This bar carries four camera heads over a wafer conveyor, between two cheeks whose inner faces stand 560 mm apart. From the pitch axis and the cheeks' middle, each cheek has two 6.6 mm holes 42.5 mm back, 24 mm up and 20 mm down; the heads lie against the bar's front, 36.5 mm back, each with two M6 threads 30 mm apart and 7 mm below the axis, and stand at ±48 and ±178 mm, the outer two with 15 mm to slide outward; on the back sit four cable arms, each with two 3.4 mm holes 16 mm apart and 20 mm above the axis, centred at -106, 24, 120 and 250 mm. A fitter's 150 N lean on its middle may sag it 0.56 mm at most; it works in clean-room air above wafers, and 150 are needed a year.

Sag decides how the bar stands. I mill it from 60 x 12 mm flat bar in 6061-T6 and set it on edge: 150 N at the middle then sags the plain bar 150 x 560³ / (48 x 69,000 x 216,000) = 0.04 mm. Laid flat, the same bar would sag 25 times as much, 0.9 mm, which is over the limit. The heads' slot splits the bar over most of its length and makes it softer than that, but even the 35.7 mm strip above the slot, carrying the load alone from cheek to cheek, would sag only 150 x 560³ / (48 x 69,000 x 45,500) = 0.17 mm.

One slot, 6.6 mm wide and 422 mm long, serves all four heads, so each can be slid and clamped anywhere its neighbours allow. The outermost screw reaches 178 + 15 + 15 = 208 mm from the middle, where its side meets the slot's end at 211 mm.

Each end has two M6 threads, 44 mm apart and 16 mm deep, so the bar can't turn between the cheeks. The 12 mm thickness leaves 3 mm of metal on each side of them. The cable arms' M3 threads are blind, 7 mm deep from the back. The bar is anodised.

CAD program (CadQuery, mm):

```python
"""Camera bar. The origin is the middle of its back, 2 mm above the pitch axis and 48.5 mm behind it; y points up and z to the front."""

import cadquery as cq

BAR_L = 560
BAR_H = 60
BAR_T = 12
BAR_RISE = 2
BAR_HOLES = 44
BAR_THREAD = 16
CABLE_ARM_BESIDE = 72
CABLE_ARM_Z, CABLE_ARM_HOLES, CABLE_ARM_HOLE_Z, CABLE_ARM_THREAD = 2, 16, 18, 7
HEAD_DROP, HEAD_INNER, HEAD_OUTER, HEAD_RUN_OUT = 7, 48, 178, 15
LEAN = 20
HEADS = [(-HEAD_OUTER, -LEAN), (-HEAD_INNER, LEAN), (HEAD_INNER, -LEAN), (HEAD_OUTER, LEAN)]
CABLE_ARMS = [x + CABLE_ARM_BESIDE for x, _ in HEADS]
SLIDER_HOLES = 30
PITCH = {3: 0.5, 4: 0.7, 5: 0.8, 6: 1, 8: 1.25, 10: 1, 12: 1, 16: 1.5}  # from M10 on, fine threads
CLEAR = {3: 3.4, 4: 4.5, 5: 5.5, 6: 6.6, 8: 9}
SIDES = (-1, 1)


def tapped(at, d, depth):
    """Blind tapped holes at the points of a workplane facing into the part, drilled three pitches deeper."""
    thread = at.circle(d / 2).extrude(depth)
    drill = at.circle((d - PITCH[d]) / 2).extrude(depth + 3 * PITCH[d])
    return thread.union(drill)


def pair(apart, x=0, y=0):
    return [(x - apart / 2, y), (x + apart / 2, y)]


part = (
    cq.Workplane("XY")
    .rect(BAR_L, BAR_H)
    .pushPoints([(0, -BAR_RISE - HEAD_DROP)])
    .slot2D(2 * (HEAD_OUTER + HEAD_RUN_OUT) + SLIDER_HOLES + 6, CLEAR[6])
    .extrude(BAR_T)
)

for s in SIDES:
    end = cq.Workplane(cq.Plane(origin=(s * BAR_L / 2, 0, BAR_T / 2), xDir=(0, 1, 0), normal=(-s, 0, 0)))
    part = part.cut(tapped(end.pushPoints(pair(BAR_HOLES)), 6, BAR_THREAD))

for x in CABLE_ARMS:
    holes = pair(CABLE_ARM_HOLES, x, CABLE_ARM_Z + CABLE_ARM_HOLE_Z - BAR_RISE)
    part = part.cut(tapped(cq.Workplane("XY").pushPoints(holes), 3, CABLE_ARM_THREAD))

result = part
```
